An extension spring balances the swinging part of a drone's inspection arm. Each end needs a post that its hook can turn on as the arm moves through 49°.

Measured from the face that the post stands on: the spring's centreline runs 3.5 mm up. Its wire is 0.7 mm thick, its coil 5.5 mm across, and it pulls with up to 13 N. Its hooks are 4.1 mm wide and 4.3 mm long inside. One post stands on a 3 mm aluminium plate, which can be threaded M2.5; the other on a plastic lug with an M2.5 insert. An M2.5 × 8 button head screw, head 4.7 mm across, is in stock for both.

The hook must not climb off. Rust dust is about. Two per arm, 120 a year.

A plain screw would let the hook ride on its thread and slide along it. A grooved sleeve over the screw avoids both.

It is turned from 6061 bar, 6 mm across, with a 2.6 mm bore. The groove is 1.5 mm wide and centred 3.5 mm up, so the 0.7 mm wire lies freely and the coil clears the face by 0.75 mm. The neck is 4 mm, which leaves 0.7 mm of wall round the bore. The rims stand 1 mm above the neck, more than the wire's thickness, so the hook stays in.

Such rims need a longer hook, though. From the back of the neck to the front of the rims is 2 + 3 = 5 mm, so with a hook only 4.3 mm long inside, the end coil would foul the rims by 0.7 mm. Rims small enough for that hook would stand just 0.3 mm above the neck, and it could climb off. So I ask the spring's designer for hooks 5.5 mm long inside, with the same coils, which leaves 0.5 mm between the rims and the end coil. That makes the spring 2.4 mm longer, and 1.3 N of initial tension keeps its pull as it was. Until the spring is changed, the spool doesn't fit it, so neither is made before then.

The length follows from the screw: 5.2 mm leaves 2.8 mm of thread in the 3 mm plate, and nothing sticks out behind. It also leaves almost 1 mm of rim beyond the groove, under the head. The same piece serves both ends.

CAD program (build123d, mm):

```python
"""Spring spool."""

from build123d import *

SPOOL_D, SPOOL_L, SPOOL_WAIST, SPOOL_GROOVE, SPOOL_GROOVE_AT, SPOOL_BORE = 6, 5.2, 4, 1.5, 3.5, 2.6
ON_BASE = (Align.CENTER, Align.CENTER, Align.MIN)


def level(z):
    return Plane.XY.offset(z)


with BuildPart() as spool:
    Cylinder(SPOOL_D / 2, SPOOL_L, align=ON_BASE)
    with BuildSketch(level(SPOOL_GROOVE_AT)):
        Circle(SPOOL_D)
        Circle(SPOOL_WAIST / 2, mode=Mode.SUBTRACT)
    extrude(amount=SPOOL_GROOVE / 2, both=True, mode=Mode.SUBTRACT)
    Hole(SPOOL_BORE / 2)

result = spool.part
```
